This frame is the middle of a small servo motor: it grips the stator, takes away its heat and joins the motor's two ends. Distances run back from its front face.
- Stator: a steel core 44.08 mm outside and 58 long, put in from the rear, with its front at 9.5. It must not turn under 0.77 N m, cold or at the 130 °C cut-off.
- Front flange: 55 square, corners R3, spigot 42.97 × 2.
- Rear end: 55 wide, seated at 94.5, spigot 43.97 × 4.
- Four M3 screws at each end, 22 either side of the axis and 12 above and below, entering 7.1 at most.
- Four M5 × 25 screws, heads 8.5 × 5, hold the flange to the machine. They sit at 45° on a 63 circle and go in from behind the flange.
- A rating plate 76 × 33 goes on top.
- Frame and ends share one earth path, 0.1 Ω at most.
- Yearly need: 1,500.

One section runs the full 94.5 mm, so I extrude it in 6063-T6, which also conducts heat well. It is 55 square with R3 corners, to match the front flange, and has shallow flutes in its sides.

**Stator fit.** The bore is 44, an interference of 0.08. Heating the frame by 130 °C opens it by 44 × 23e-6 × 130 = 0.13, so the core drops in. At 130 °C aluminium outgrows steel by 44 × 11e-6 × 110 = 0.05, which leaves 0.03 of grip.

**Step.** The first 9.5 mm stays at 43. The 0.5 step stops the core at its place, and the smaller bore centres the front flange. Both bores are cut in one setting.

**Corner notches.** An M5 screw with its head is 30 long and has to enter sideways, so the corners are cut away for 40 mm. The notches start 17.5 from the centre planes, which leaves a 35 mm flat for the 33 mm plate and 4.6 of wall between notch and bore.

**End threads.** M3, 9 deep.

The model, in CadQuery:

```python
"""Motor frame."""

import cadquery as cq

PITCH = {2.5: 0.45, 3: 0.5, 4: 0.7, 5: 0.8, 6: 1}
EDGE = 0.5


def corners(x, y):
    return [(x, y), (-x, y), (-x, -y), (x, -y)]


MOTOR = 55
MOTOR_R = 3
FLANGE_L = 9.5
FRAME_L = 94.5
NOTCH_AT, NOTCH_R, NOTCH_L = 17.5, 4.5, 40
FLUTE = [(MOTOR / 2, 5.5), (MOTOR / 2 - 2, 10), (MOTOR / 2, 11.5)]
FRAME_BORE = 44
STOP_BORE = 43
TIES = corners(22, 12)
TIE_TAP = 9
STATOR_X = 19


def holes(body, places, d, face, depth):
    plane = cq.Workplane("XY", origin=(0, 0, face))
    return body.copyWorkplane(plane).pushPoints(places).circle(d / 2).cutBlind(depth)


def tapped(body, places, d, face, depth):
    """Blind threads from a face; a negative depth runs toward -Z."""
    body = holes(body, places, d, face, depth)
    return holes(body, places, d - PITCH[d], face, depth * (1 + 3 * PITCH[d] / abs(depth)))


def frame():
    side = [(MOTOR / 2, -MOTOR / 2), *[(x, -y) for x, y in FLUTE[::-1]], *FLUTE, (MOTOR / 2, MOTOR / 2)]
    outline = side + [(-x, -y) for x, y in side]
    return (
        cq.Workplane("XY")
        .polyline(outline)
        .close()
        .extrude(FRAME_L)
        .edges("|Z")
        .filter(lambda e: abs(e.Center().y) < MOTOR / 4)
        .fillet(0.6)
        .edges("|Z")
        .filter(lambda e: abs(e.Center().y) > MOTOR / 4)
        .fillet(MOTOR_R)
    )


def seat():
    r, floor = FRAME_BORE / 2, STATOR_X - FLANGE_L
    return (
        cq.Workplane("XZ")
        .polyline([(0, floor), (r, floor), (r, FRAME_L - EDGE), (r + EDGE, FRAME_L), (0, FRAME_L)])
        .close()
        .revolve(360, (0, 0), (0, 1))
    )


def notches():
    """Room at the frame's corners for the mounting screws and their key."""
    size = MOTOR / 2 - NOTCH_AT + NOTCH_R
    return (
        cq.Workplane("XY")
        .pushPoints(corners(NOTCH_AT + size / 2, NOTCH_AT + size / 2))
        .rect(size, size)
        .extrude(NOTCH_L)
        .edges("|Z")
        .fillet(NOTCH_R)
    )


part = frame().cut(cq.Workplane("XY").circle(STOP_BORE / 2).extrude(FRAME_L))
part = part.cut(seat()).cut(notches())
part = tapped(part, TIES, 3, 0, TIE_TAP)
part = tapped(part, TIES, 3, FRAME_L, -TIE_TAP)

result = part
```
